Under the HDPE tank of a spraying drone hangs a tee with two pumps, about 1 kg in all. Your part connects the tee to the tank floor and must let it be taken off for cleaning. 30,000 a year.

Datum: centre of the tank's 20 mm outlet hole, on the floor's outer face, z up.

- Tee: its sealing face, 31 mm across, is at z = -5. Two ears, 4 mm thick, have their upper faces at z = -10, with holes for 4.2 x 13 mm tapping screws at (0, ±21).
- Seal: a flat FKM ring, 20 x 30 mm, 2.4 mm thick, to be squeezed by 15 to 25 per cent.
- The floor's back edge is 31 mm behind the centre, toward -y. It is rounded to a radius of 9 mm, so the flat ends at y = -22.

It carries pesticide under half a metre of liquid, and landings of 2 g.

The part must never leak at the tank, so it is HDPE like the floor and is welded to it. It is injection moulded.

The plate is 3.1 mm thick. That leaves 1.9 mm between its underside and the tee's face, so the 2.4 mm ring is squeezed by 21 per cent. Two bosses, 9 mm across, reach down to z = -10, and the tee's ears are screwed home on them. The squeeze then depends on the moulding and not on how hard someone turns the screws.

A plate of 3 mm would leave a gap of 2.0 mm and a squeeze of 17 per cent, which is too near the limit. At a gap of 2.04 mm the squeeze is down to 15 per cent, and the two mouldings can well be 0.1 mm out, which would leave 12.5. With 3.1 mm, an error of 0.1 mm keeps it between 17 and 25.

With 4 mm of ear, a 13 mm screw reaches 9 mm into its 3.3 mm pilot hole, about 5.5 mm of it with full thread behind the point. Two screws share about 20 N at 2 g, but the ring pushes far harder. Squeezed by 21 per cent and free to spread outward, its 393 mm² give about 600 N in a rubber of 70 Shore A, and up to twice that if its faces cannot slide. Each screw so holds 300 to 600 N on some 73 mm² of thread, which shears the HDPE at 4 to 8 MPa. It bears about 15 MPa for a short time, but it creeps under a lasting load. Whether the ears stay home on the bosses for months, in summer heat, must be tried before the series; the screws are to be checked for tightness at each cleaning.

Three low lugs, evenly spaced and each 4 mm wide, centre the ring within a circle of 30.1 mm. They end 0.5 mm short of the tee's face, so they never take the load. A full rim would shut the ring in. Rubber keeps its volume, and with 0.05 mm of play outside, the squeezed ring could spread only into the bore. It would then push with about 1,000 N if its faces slide. If they cannot, it would be over 3,000 N, or some 20 MPa in the screws' 73 mm² of thread each, which would strip. Between the lugs the ring can spread. The outline is a rounded diamond, 36 x 52 mm, wide enough for the lugs and long enough for the bosses.

At the back it is longer than the flat of the floor. The plate ends at y = -26, so with a flat upper face its last 4 mm, at the rear boss, would stand up to 0.9 mm clear of the rounded edge and not be welded. Its upper face therefore rises there to follow the 9 mm rounding, from nothing at y = -22 to 0.9 mm at the end. A pip on the underside, beside the boss, marks that end as the rear.

CAD program (CadQuery, mm):

```python
"""Tank outlet. Welded under the floor, at z = 0; the tee's ears are screwed home on its two bosses, which set the seal's squeeze."""

import cadquery as cq

PAIR = (1, -1)
DRAFT = 1
BORE_DRAFT = 0.6
CORE_DRAFT = 2
PILOT = {2.9: 2.3, 3.5: 2.8, 4.2: 3.3}
OUTLET_D = 20
OUTLET_T = 3.1
OUTLET_BOSS = 10
OUTLET_SCREWS = [(0, s * 21) for s in PAIR]
TEE_D = 29
TANK_R = 9
FLOOR_BACK = -31  # the floor's back edge, which is rounded to TANK_R
RISE = 1  # stock above z = 0, from which the upper face is cut to the floor's form


def level(z):
    return cq.Workplane("XY", origin=(0, 0, z))


lug = (TEE_D + 1) / 2 + 0.05

outline = (
    cq.Sketch()
    .polygon([(5, -26), (18, -10), (18, 10), (5, 26), (-5, 26), (-18, 10), (-18, -10), (-5, -26), (5, -26)])
    .vertices("<Y or >Y")
    .fillet(4)
    .reset()
    .vertices("<X or >X")
    .fillet(8)
    .reset()
)

# centre the seal, which spreads between them
lugs = level(-1).polarArray(lug + 1, 0, 360, 3).rect(2, 4).extrude(-3.5, taper=DRAFT)

# marks the rear
mark = level(-1).center(8, -17.5).circle(3 / 2).extrude(-OUTLET_T, taper=DRAFT)

# the tank's floor with its rounded back edge
floor = (
    cq.Workplane("XY", origin=(0, FLOOR_BACK, 0))
    .box(40, 30 - FLOOR_BACK, 20, centered=(True, False, False))
    .edges("<Y and <Z")
    .fillet(TANK_R)
)

bosses = level(RISE).pushPoints(OUTLET_SCREWS).circle(9 / 2).extrude(-OUTLET_BOSS - RISE, taper=DRAFT)

result = (
    level(RISE)
    .placeSketch(outline)
    .extrude(-OUTLET_T - RISE, taper=CORE_DRAFT)
    .union(bosses)
    .union(lugs)
    .union(mark)
    .pushPoints(OUTLET_SCREWS)
    .circle(PILOT[4.2] / 2)
    .cutBlind(-OUTLET_BOSS - RISE, taper=BORE_DRAFT)
    .pushPoints([(0, 0)])
    .circle(OUTLET_D / 2)
    .cutBlind(-OUTLET_T - RISE)
    .cut(floor)
)
```
